- This is one folding side of a pair of glasses, hooked behind the ear.
- Datum: hinge pivot; x rearwards, y up along the pivot, z towards the head.
- A steel box lies inside: 4.5 mm high, z -4.6 to -1.05, x -1 to 19.5, with a wedge to 22.5.
- A screw head, 2.1 mm across, seats on the box at x 17.2 from the head side.
- Hinge eyes need free room ahead of x 2.7 and inwards of z -1.45.
- A steel core follows at z -2.2: a 2.74 x 0.56 mm blade to x 49.5, then 1.4 mm round wire.
- The front's cut face is at x -1.5. The side tips outwards 14 degrees about a steel edge at z -4.17; the butt must not touch.
- A 9 mm end piece is cemented on.
- Total length 115 to 145 mm, turned down about 50 degrees behind the ear.
- 1.5 N at the end; sweat; fitted at 60 to 70 °C.
- Blue right through; 5,000 a year.

Acetate suits warm fitting and carries its colour through. The strip is milled straight from sheet. Core and box are driven in hot, and only then is the ear bend formed, so the core never has to pass a curve.

The box sets the thickness: 3.55 mm plus 0.55 mm of acetate inside and 0.6 mm outside makes 4.7 mm. Behind it the strip thins steadily to 3.4 mm. Its height falls from 6.8 mm at the hinge to 3.9 mm near the bend and grows to 5.9 mm at the joint with the end piece.

The bend is 51 degrees at 22 mm radius, starting at x 78.5, with 23 mm straight after it. With the end piece the length is 131.5 mm.

The butt stops 0.05 mm short of the front. Outside z -4.17 it is bevelled 14 degrees, so it clears the front as the side tips outwards. The channel is 0.01 mm under the core's size and shrinks onto it. A 2.2 mm hole lets the screw head through to the steel.

The model, in FreeCAD:

```python
"""Temple left, as seen from the front: it goes to the wearer's right ear."""

import FreeCAD as App
import Part
from FreeCAD import Vector
from math import asin, atan, cos, degrees, hypot, radians, sin

MITRE = 1.5
PLAY = 0.03
BUTT_GAP = 0.05
SCREW_X = 17.2
HEAD_HOLE = 2.2
TRAVEL = 1
MOUTH = 2.7
BOX_END = 19.5
BOX_WALL = 0.4
CAVITY_WIDE = 3.7
CAVITY_HIGH = 2.75
CORE_D, BLADE_LONG, CORE_LAP, CORE_GRIP = 1.4, 30, 3, 0.01  # the channel is formed by the hot core itself, and shrinks onto it as the acetate cools
CORE_IN_TIP = 3.5
STRAIGHT, BEND_RADIUS, BEND, TAIL = 78.5, 22, 51, 23
SECTIONS = [(0, 6.8, 0.8, 1), (0.2, 6.1, 0.8, 1), (0.4, 5, 1.2, 1), (0.65, 3.9, 1.7, 0.9), (0.8, 4, 1.8, 0.7), (1, 5.9, 2.6, 0.5)]
INNER_Z, BUTT_THICK, TAIL_THICK, SKIN = -0.5, 4.7, 3.4, 0.55
BUTT = BUTT_GAP - MITRE
CORE_Z = INNER_Z - TAIL_THICK / 2
BLADE_WIDE, BLADE_THICK, BLADE_RUN_OUT = 1.96 * CORE_D, 0.4 * CORE_D, 1.2 * CORE_D
BEND_END = STRAIGHT + BEND_RADIUS * radians(BEND)
TAIL_END = BEND_END + TAIL
OUTER_SLOPE = (BUTT_THICK - TAIL_THICK) / (STRAIGHT - BOX_END + BEND_RADIUS * sin(radians(BEND)) + TAIL * cos(radians(BEND)))
BOX_TOP = INNER_Z - SKIN
ROOF = BOX_TOP - BOX_WALL
FLOOR = ROOF - CAVITY_HIGH
BOX_BOTTOM = FLOOR - BOX_WALL
BOX_WIDE = CAVITY_WIDE + 2 * BOX_WALL
INSERT_BOTTOM = FLOOR + PLAY
FLEX = degrees(asin(MITRE / hypot(INSERT_BOTTOM, MITRE - TRAVEL)) + atan((MITRE - TRAVEL) / INSERT_BOTTOM))  # outward flex that uses up the stroke


def box_shell(start):
    """The spring box's outside, with the wedge on which the core's blade lies and which opens the way into the acetate."""
    seat, end = CORE_Z - BLADE_THICK / 2, BOX_END + CORE_LAP
    outline = [(start, BOX_BOTTOM), (BOX_END, BOX_BOTTOM), (end, seat - BOX_WALL), (end, seat), (BOX_END, seat), (BOX_END, BOX_TOP), (start, BOX_TOP)]
    points = [Vector(x, -BOX_WIDE / 2, z) for x, z in outline]
    shell = Part.Face(Part.makePolygon(points + points[:1])).extrude(Vector(0, BOX_WIDE, 0))
    long_edges = [
        edge
        for edge in shell.Edges
        if abs(edge.CenterOfMass.y) > 0.1 and min(abs(edge.CenterOfMass.z - z) for z in (BOX_BOTTOM, BOX_TOP)) < 1e-6
    ]
    return shell.makeFillet(BOX_WALL, long_edges)


def rebate():
    """Room at the butt for the eyes, the pivot screw and its nut."""
    return Part.makeBox(2 * MOUTH, 2 * BUTT_THICK, BUTT_THICK, Vector(-MOUTH, -BUTT_THICK, ROOF))


def across(run):
    """The plane across the temple's middle line, with x along the temple's height and y toward its inner face.

    The line is straight, then bent down behind the ear; run is the length along it from x = 0.
    """
    turn = min(max((run - STRAIGHT) / BEND_RADIUS, 0), radians(BEND))
    rest = run - STRAIGHT - BEND_RADIUS * turn
    x = STRAIGHT + BEND_RADIUS * sin(turn) + rest * cos(turn)
    y = -BEND_RADIUS * (1 - cos(turn)) - rest * sin(turn)
    upright = App.Rotation(Vector(1, 1, 1), 120)
    return App.Placement(Vector(x, y, CORE_Z), App.Rotation(Vector(0, 0, 1), -degrees(turn)) * upright)


def bezier(*points):
    curve = Part.BezierCurve()
    curve.setPoles([Vector(x, y, 0) for x, y in points])
    return curve.toShape()


def section(plane, height, shoulder, full, thick):
    """A temple's section: on each side a flat between two round shoulders."""
    edge, flat = height / 2, height / 2 - shoulder
    inner, outer = TAIL_THICK / 2, TAIL_THICK / 2 - thick
    wire = Part.Wire([
        bezier((edge, 0), (edge, full * inner), (flat, inner)),
        Part.makeLine(Vector(flat, inner, 0), Vector(-flat, inner, 0)),
        bezier((-flat, inner), (-edge, full * inner), (-edge, 0)),
        bezier((-edge, 0), (-edge, full * outer), (-flat, outer)),
        Part.makeLine(Vector(-flat, outer, 0), Vector(flat, outer, 0)),
        bezier((flat, outer), (edge, full * outer), (edge, 0)),
    ])
    wire.Placement = plane
    return wire


def temple_body(count=20):
    """A temple's outside along its middle line, no thicker than its sheet."""
    sections = []
    for share in [i / count for i in range(count + 1)]:
        a, b = next((a, b) for a, b in zip(SECTIONS, SECTIONS[1:]) if share <= b[0])
        height, shoulder, full = (p + (q - p) * (share - a[0]) / (b[0] - a[0]) for p, q in zip(a[1:], b[1:]))
        plane = across(BUTT + share * (TAIL_END - BUTT))
        thick = min(BUTT_THICK - OUTER_SLOPE * (plane.Base.x - BOX_END), BUTT_THICK)
        sections.append(section(plane, height, shoulder, full, thick))
    return Part.makeLoft(sections, True, False, False, 8)


def core(less=0):
    """A flat blade that grips the acetate, and a round tail along the path, which keeps the ear bend."""
    wide, thick, radius = BLADE_WIDE - less, BLADE_THICK - less, (CORE_D - less) / 2
    blade_end = BOX_END + BLADE_LONG
    tail_start = blade_end + BLADE_RUN_OUT
    blade = Part.makeBox(BLADE_LONG, wide, thick, Vector(BOX_END, -wide / 2, CORE_Z - thick / 2))

    corners = [Vector(x * wide / 2, y * thick / 2, 0) for x, y in [(-1, -1), (1, -1), (1, 1), (-1, 1), (-1, -1)]]
    flat_end = Part.makePolygon(corners)
    flat_end.Placement = across(blade_end)
    round_end = Part.Wire([Part.makeCircle(radius)])
    round_end.Placement = across(tail_start)
    run_out = Part.makeLoft([flat_end, round_end], True)

    runs = [tail_start, STRAIGHT, (STRAIGHT + BEND_END) / 2, BEND_END, TAIL_END + CORE_IN_TIP]
    start, bend_start, bend_middle, bend_end, end = [across(run).Base for run in runs]
    path = Part.Wire([
        Part.makeLine(start, bend_start),
        Part.Arc(bend_start, bend_middle, bend_end).toShape(),
        Part.makeLine(bend_end, end),
    ])
    tail = path.makePipeShell([round_end], True, False)
    return blade.fuse(run_out).fuse(tail)


def make_temple_left():
    """One strip of acetate, with core and box shot into it hot."""
    mitre = Part.makeBox(BUTT_THICK, 4 * BUTT_THICK, 4 * BUTT_THICK, Vector(-BUTT_THICK, -2 * BUTT_THICK, -2 * BUTT_THICK))
    mitre.Placement = App.Placement(Vector(BUTT, 0, INSERT_BOTTOM), App.Rotation(Vector(0, 1, 0), -FLEX)) * mitre.Placement
    return (
        temple_body()
        .cut(mitre)  # the butt clears the mitre as it flexes
        .cut(box_shell(-2 * MITRE))
        .cut(core(CORE_GRIP))
        .cut(rebate())
        .cut(Part.makeCylinder(HEAD_HOLE / 2, BUTT_THICK, Vector(SCREW_X, 0, ROOF)))
    )


result = make_temple_left()
Part.show(result)
```
